- One of two folding blades on a drone propeller that turns clockwise seen from above.
- Propeller: 533 mm across, 254 mm pitch.
- Pivot: an upright Ø8 mm post, 16 mm from the rotor axis.
- Root space: 5.2 mm high, shared with a spring washer that needs 0.8 mm; at most 9 mm radius round the post, as the hub's stop begins 9.3 mm from the post's axis.
- Lift: 45 N from both blades at up to 4,500 rpm; half that in hover at about 3,000 rpm.
- Works in spray; strikes on twigs and walls happen.
- Blades are swapped in the field, so they must match in shape and weight.
- 400 a year, plus spares.

Matching blades in hundreds call for a mould, and glass-filled nylon, PA6-GF30, gives stiffness with some toughness. The blade parts along its edges, which are kept about 1 mm thick so they fill and don't chip.

The angle follows the pitch: 25° at 70 mm from the pivot, 13° at 160 mm, 8.5° at the tip. Chord peaks at 48 mm near the root end, then tapers to 9 mm, which keeps mass inboard. At about 30 g, centred 120 mm from the axis, the blade pulls with 800 N at full speed. Beside the 8.2 mm hole, 43 mm² carries that at 19 MPa on average.

Bending is the harder case. 22.5 N of lift acts about 145 mm beyond the narrow neck and gives nearly 80 MPa there, half that in hover, before the outward pull straightens the blade. So the neck stays 4.2 mm thick, and a spin test must confirm it.

The model, in CadQuery:

```python
"""Clockwise blade."""

import math
import cadquery as cq


def sin(degrees):
    return math.sin(math.radians(degrees))


def cos(degrees):
    return math.cos(math.radians(degrees))


POST_D = 8
ROOT_R = 9
BLADE_ROOT = 4.4
BLADE = [(12, 9, 0, 18, 0, 4.4, 4.4), (26, 10, -0.4, 21, 9, 4.2, 2.6), (44, 14, 1, 36, 22, 4.1, 1.2), (70, 18, 2, 48, 25, 4, 1),
         (110, 17, 0.5, 44, 18.5, 3.5, 1), (160, 13.5, -2.5, 36, 13, 2.9, 1), (205, 10, -5.5, 27, 10.5, 2.2, 1), (235, 6, -7.5, 19, 9, 1.7, 1), (250.5, 0, -9, 9, 8.5, 1.3, 1)]
FOIL = [(0, 0), (0.06, 0.5), (0.16, 0.85), (0.32, 1), (0.52, 0.86), (0.76, 0.48), (1, 0)]


def foil(station, hand, skin):
    """Points from the leading to the trailing edge: skin is 1 on the upper face, -1 on the lower and 0 on the camber line."""
    x, y, z, chord, angle, thick, edge = station
    camber = 0.14 * chord * (1 - edge / thick)
    return [cq.Vector(x, hand * (y - s * chord * cos(angle)), z - s * chord * sin(angle) + camber * s * (1 - s) + skin * (edge + (thick - edge) * full) / 2) for s, full in FOIL]


hand = -1

sections = []
for station in BLADE:
    upper, lower = foil(station, hand, 1), foil(station, hand, -1)
    sections.append(cq.Wire.assembleEdges([
        cq.Edge.makeSpline(upper, parameters=[s for s, _ in FOIL]),
        cq.Edge.makeLine(upper[-1], lower[-1]),
        cq.Edge.makeSpline(lower[::-1], parameters=[1 - s for s, _ in FOIL[::-1]]),
        cq.Edge.makeLine(lower[0], upper[0]),
    ]))
blade = cq.Workplane(obj=cq.Solid.makeLoft(sections))

root = (
    cq.Workplane("XY")
    .box(BLADE[0][0], 2 * ROOT_R, BLADE_ROOT, centered=(False, True, True))
    .union(cq.Workplane("XY").circle(ROOT_R).extrude(BLADE_ROOT / 2, both=True))
)
bore = cq.Workplane("XY").circle((POST_D + 0.2) / 2).extrude(3, both=True)

result = blade.union(root).cut(bore)
```
